Join a small motor's shaft to a rubber hose that drives a toy boat's propeller. Distances are in mm from the motor's front face.
1. The motor shaft is round, 2.3 across, without a flat, and ends at 12.
2. Screw heads on the motor's mounting reach out to 4.6; stay clear of them.
3. The hose has a 5 bore, is 9 outside and 16 long, and starts at 12.5. The other shaft's fitting takes its far end from 23 onward, and needs a free gap before it so that the hose can bend.
4. Torque is 10 mN m at 9,900 rpm, and 62 mN m with the propeller jammed.
5. It must come off the motor again, and nothing may stand out that could catch a wire.
6. Damp air; 120,000 a year.

With no flat on the shaft, the grip has to come from screws. At the shaft's surface 62 mN m is 54 N, which I share between two M3 grub screws set opposite each other, so that they don't push the hub off centre. The body is 9 mm across and 6.5 mm long. Its wall is 3.3 mm, so a 3 mm screw has all its thread in brass and ends below the surface.

The bore is 2.35 mm and blind: the shaft stops on its floor, which sets the hub 5.5 mm from the motor, clear of the screw heads. Beyond the floor a solid knurled spigot, 6 mm across and 6 mm long, stretches the hose by a fifth. It ends at 18, which leaves 5 mm of free hose. Its tip is chamfered by 0.8 mm to start the hose. All of it is turned from free-cutting brass bar, then cross-drilled and tapped.

The part in build123d (millimetres):

```python
"""Motor hub. z = 0 is the bore's mouth, 5.5 from the motor's front face; z runs away from the motor."""

from build123d import *

LEAD_IN = 0.2  # widens the bore's mouth all round
COUPLING_D, COUPLING_L, COUPLING_CHAMFER, SPIGOT_D, SPIGOT_L = 9, 6.5, 0.4, 6, 6
MOTOR_BORE = 2.35
GRUB_D = 3
UP = (Align.CENTER, Align.CENTER, Align.MIN)
FLIP = Rot(180, 0, 0)
bore = MOTOR_BORE

with BuildPart() as half:
    Cylinder(COUPLING_D / 2, COUPLING_L, align=UP)
    chamfer(half.edges().filter_by(GeomType.CIRCLE), COUPLING_CHAMFER)
    Cylinder(SPIGOT_D / 2, COUPLING_L + SPIGOT_L, align=UP)
    chamfer(half.edges().sort_by(Axis.Z)[-1], 2 * COUPLING_CHAMFER)
    with Locations(FLIP):
        CounterSinkHole(bore / 2, bore / 2 + LEAD_IN, COUPLING_L, 90)
    with Locations((0, 0, COUPLING_L / 2)):
        Cylinder(GRUB_D / 2, 2 * COUPLING_D, rotation=(90, 0, 0), mode=Mode.SUBTRACT)

result = half.part
```
